In a robot's two largest joints this part carries the turning output of a reducer into the next link. Datum: the reducer's output face, z toward the reducer.

- Output disc: 97 mm across, sixteen M5 threads on an 86 mm circle.
- The reducer's standing body, 115 mm across, begins at z = 3 and must not be touched.
- Next link: a cast neck, bored 134 mm from its open end at z = 13 down to a ledge at z = −7.5, with a 6.2 mm wall. It must come off from outside, fit one way round only, and run true.
- A 24 mm cable tube sits in the middle and turns with this part.
- Torque: 459 N m at peak, 600 N m when the brake slams shut.
- 200 a year.

The neck reaches back over the reducer, so the hub becomes a shallow dish, turned from 6061-T6: 133.9 mm across and 20 mm tall. Its recess clears the standing body by 1 mm.

The floor is 7.5 mm thick under sixteen M5 screws. At 8 N m each clamps about 8 kN, and 16 × 8,000 × 0.13 × 0.043 = 715 N m of grip exceeds the brake's 600. A shallow 97 mm recess centres the hub on the output disc.

The rim is 8.4 mm thick. Three 8 mm radial holes at 0°, 90° and 270° take dowels that centre the neck and drive it. The facing pair at 90° and 270° carries the torque, 600 / (2 × 0.067) = 4.5 kN each; the one at 0° has no partner to balance its push, so it only centres. With none at 180°, the link fits one way only. Sixteen radial M5 threads between them hold the neck on, and their screws are reached from outside.

The model, in FreeCAD:

```python
"""Large hub. The datum, the reducer's output face, lies at z = -13.5 here; z = 0 is the mouth of the barrel that houses the reducer."""

import math
import FreeCAD as App
import Part
from FreeCAD import Vector

JOINT_GAP = 0.5

journal = 30  # bore of the rotor's bearing, 6804 or 6806
tube_end = journal - 6

band_w = 13
screw = 5
flange = (142, 11, 132, 12)  # reducer: diameter, thickness, bolt circle, screws
body_d = 115
out_z = 30
output = (97, 86, 16)  # reducer: diameter, bolt circle, screws of class 12.9, whose grip drives the hub
hub = (67, 7.5, 16)  # radius, plate, radial screws
key = (8, 14)  # the hub's radial dowels: diameter, length

seat = flange[1] + screw + JOINT_GAP
face = seat - out_z
hub_end = face - hub[1]
radial_z = -JOINT_GAP - band_w / 2

KEY_ANGLES = (0, 90, 270)
clearance = 5.5


def circle(r, count, start=0.0):
    return [(r * math.cos(math.radians(start + 360 * k / count)), r * math.sin(math.radians(start + 360 * k / count))) for k in range(count)]


def radial(r, z, angles, d, depth):
    bores = []
    for a in angles:
        out = Vector(math.cos(math.radians(a)), math.sin(math.radians(a)), 0)
        bores.append(Part.makeCylinder(d / 2, depth, out * r + Vector(0, 0, z), -out))
    return bores


def turn(profile):
    """Revolves points (radius, z) about z."""
    points = [Vector(r, 0, z) for r, z in profile]
    outline = Part.Face(Part.makePolygon(points + points[:1]))
    return outline.revolve(Vector(0, 0, 0), Vector(0, 0, 1), 360)


def hub_profile():
    r, rim, pilot, tube = hub[0] - 0.05, body_d / 2 + 1, output[0] / 2 + 0.02, tube_end / 2 + 0.02
    return [(tube, hub_end), (r - 0.8, hub_end), (r, hub_end + 0.8), (r, -1), (rim, -1), (rim, face + 2), (pilot + 0.4, face + 2), (pilot, face + 1.6), (pilot, face), (tube, face)]


output_screws = [Part.makeCylinder(clearance / 2, hub[1], Vector(x, y, hub_end)) for x, y in circle(output[1] / 2, output[2])]
screw_angles = [180 / hub[2] + 360 * k / hub[2] for k in range(hub[2])]
radial_screws = radial(hub[0] + 1, radial_z, screw_angles, screw, hub[0] - body_d / 2 + 0.5)
keys = radial(hub[0] + 1, radial_z, KEY_ANGLES, key[0], hub[0] - body_d / 2 + 1)

result = turn(hub_profile()).cut(output_screws + radial_screws + keys)
Part.show(result)
```
